Three leads enter a drone's motor pod through a 20 mm bore in a 5 mm wall: two power leads of 3.5 mm and a signal lead of 2.5 mm. The bore has to be closed against spray and dust, and the leads held so that they don't chafe. Their plug has already gone through the bore, and their other ends are soldered to a circuit board that is fitted 12.6 mm above the bore's axis, so the closure must go on from the side and slip in under the board. The pod vibrates at up to 93 Hz. 1,200 are needed a year.

Neither end of the leads is free, so a plain grommet can't be threaded on. I use a disc with slits that opens round them. EPDM stands the weather, and a flat 5 mm disc can be cut from sheet by water jet without a mould. A die won't do, as two blades can't stand 0.6 mm apart to cut a slit through 5 mm of rubber. It is as thick as the wall.

Each lead has a hole of its own diameter, 3.5 mm from the middle: the signal lead's is at the top, and the two power leads' are a third of a turn to each side of it. A 0.6 mm slit runs from each hole straight out to the rim.

One 7 x 3.5 mm slot for both power leads doesn't close the bore. The two round leads leave a three-cornered gap of 1.3 mm² above and below the line where they touch, 1.75 mm deep, and the press fit is too light to fill it. Two holes that just touch aren't enough either, as the slit between them cuts away half the rubber in the lower corner. So the power leads' holes stand apart, with 2.6 mm of rubber between them.

The disc is 20.8 mm across. Pressing it into 20 mm takes 2.5 mm off its circumference. The slits give up 1.8 mm of that as they close, and the rest squeezes the rubber onto the leads. Its radius of 10.4 mm passes under the board with 2.2 mm to spare.

The model, in CadQuery:

```python
"""Neck bung. Each lead has its own hole and slit: the two supply leads below its middle, the signal lead above."""

import cadquery as cq

BUNG_T = 5
BUNG_SLIT = 0.6
ARM_LEAD_D = 3.5
SIGNAL_D = 2.5
NECK_BUNG_D = 20.8
NECK_LANE = 3.5

bung = (
    cq.Workplane("XY")
    .circle(NECK_BUNG_D / 2)
    .extrude(BUNG_T)
    .polarArray(NECK_LANE, 210, 120, 2)  # at 210 and 330 degrees
    .circle(ARM_LEAD_D / 2)
    .cutBlind(BUNG_T)
    .pushPoints([(0, NECK_LANE)])
    .circle(SIGNAL_D / 2)
    .cutBlind(BUNG_T)
    .polarArray(NECK_LANE, 90, 360, 3)
    .rect(NECK_BUNG_D, BUNG_SLIT, centered=(False, True))
    .cutBlind(BUNG_T)
)

result = bung
```
